The bracket carries a NEMA 23 motor on the side of a pulley block, in line with the pulley shaft. Take the shaft's axis and the block's side face as datum.

The block offers a 22 H7 bore, free for 1.9 mm before a circlip, and M4 threads 7.5 mm deep at ±18 and ±13 mm. An 8 mm shaft stands out 21 mm. A coupling, 25 mm in diameter, occupies 9.5 to 39.5 mm from the face, and its clamp screws must be reachable.

The motor has a 38.1 mm pilot 1.6 mm high, holes on a 47.14 mm square, and a shaft about 21 mm long that needs at least 10 mm in the coupling. Users mount it square or turned by 45 degrees. The table lies 41 mm below the axis.

Loads are 1.9 N m of torque and a motor of about 1 kg. Make 600 a year.

The coupling and the motor's shaft fix the length: at 50 mm the shaft enters the coupling by 10.5 mm. Between an 8 mm base and an 8 mm flange stand four bars, 17 mm wide, round a 35 mm bore. The open corners give access to the coupling and to the four base screws, and 4 mm holes in the flange let a straight key reach those screws.

The flange is two 55 mm squares turned by 45 degrees, with eight M4 threads, so either motor position works. It measures 74.5 mm over its points and clears the table by 3.8 mm.

Milling the windows from solid would waste most of the block, so it is investment-cast in A356 with 0.8 mm radii at the bar roots. Only the mating faces, spigot, pilot seat and holes are machined. A 21.95 mm spigot, 1.5 mm long, centres it in the bearing bore and stays 0.4 mm off the circlip. The relief in the motor face is only 0.6 mm deep, so the motor's pilot still engages.

The model, in CadQuery:

```python
"""Motor bracket."""

import math
import cadquery as cq

CLEAR = {3: 3.4, 4: 4.5, 5: 5.5}
EDGE = 0.4  # broken edges and lead-ins
BEARING_D = 22
SIDE_X = 18
SIDE_Z = 13
BRACKET_L, BASE_W, BASE_T, BAR_W, BAR_ROOT_R, BRACKET_BORE = 50, 44, 8, 17, 0.8, 35
STAR_W, STAR_T, STAR_R = 55, 8, 4
MOTOR_HOLES, PILOT_D, PILOT_DEEP = 47.14, 38.15, 3  # NEMA 23
RELIEF_D, RELIEF_DEEP = 46, 0.6  # shallow, so that the motor's pilot still enters
ACCESS_D = 4  # holes in the flange, for a straight key on the bracket screws
SPIGOT_D, SPIGOT_L, BASE_BORE = BEARING_D - 0.05, 1.5, 18
BOTH = (1, -1)
BRACKET_SCREWS = [(a * SIDE_X, b * SIDE_Z) for a in BOTH for b in BOTH]
MOTOR_R = MOTOR_HOLES / math.sqrt(2)
TOP = cq.Workplane("XY", origin=(0, 0, BRACKET_L))


def bracket_body(stock=0.0):
    """Base, four bars and the star flange, along z from the block's side; stock is what the casting has on its machined faces."""
    window = (
        cq.Workplane("XY")
        .box(BASE_W, BASE_W, BRACKET_L - BASE_T - STAR_T, centered=False)
        .edges()
        .fillet(BAR_ROOT_R)
        .translate((BAR_W / 2, BAR_W / 2, BASE_T))
    )
    bore = (
        cq.Workplane("XY", origin=(0, 0, BASE_T))
        .circle(BRACKET_BORE / 2)
        .extrude(BRACKET_L)
        .faces("<Z")
        .edges()
        .fillet(BAR_ROOT_R)
    )
    square = (
        cq.Workplane("XY", origin=(0, 0, BRACKET_L - STAR_T))
        .rect(STAR_W, STAR_W)
        .extrude(STAR_T + stock)
        .edges("|Z")
        .fillet(STAR_R)
    )
    star = (
        square.union(square.rotate((0, 0, 0), (0, 0, 1), 45))
        .edges("|Z")
        .filter(lambda e: math.hypot(e.Center().x, e.Center().y) < 0.55 * STAR_W)
        .fillet(2)
    )
    spigot = cq.Workplane("XY").circle(SPIGOT_D / 2 + stock).extrude(-(SPIGOT_L + stock))

    body = (
        cq.Workplane("XY", origin=(0, 0, -stock))
        .rect(BASE_W, BASE_W)
        .extrude(BRACKET_L - STAR_T + stock)
        .edges("|Z")
        .fillet(1)
    )
    for i in range(4):
        body = body.cut(window.rotate((0, 0, 0), (0, 0, 1), 90 * i))
    return body.union(star).union(spigot).cut(bore).copyWorkplane(TOP).hole(BASE_BORE)


pilot_lead_in = cq.Workplane(
    obj=cq.Solid.makeCone(
        PILOT_D / 2, PILOT_D / 2 + 0.3, 0.3, pnt=cq.Vector(0, 0, BRACKET_L - RELIEF_DEEP - 0.3)
    )
)
screw_holes = cq.Workplane("XY").pushPoints(BRACKET_SCREWS).circle(CLEAR[4] / 2).extrude(BASE_T)

bracket = (
    bracket_body()
    .faces("<Z")
    .edges(cq.selectors.RadiusNthSelector(-1))
    .chamfer(EDGE)
    .copyWorkplane(TOP)
    .cboreHole(PILOT_D, RELIEF_D, RELIEF_DEEP, PILOT_DEEP)
    .cut(pilot_lead_in)
    .polarArray(MOTOR_R, 0, 360, 8)  # the motor goes on square or turned by 45 degrees
    .hole(4, STAR_T)
    .cut(screw_holes)
    .pushPoints(BRACKET_SCREWS)
    .hole(ACCESS_D)
)

result = bracket
```
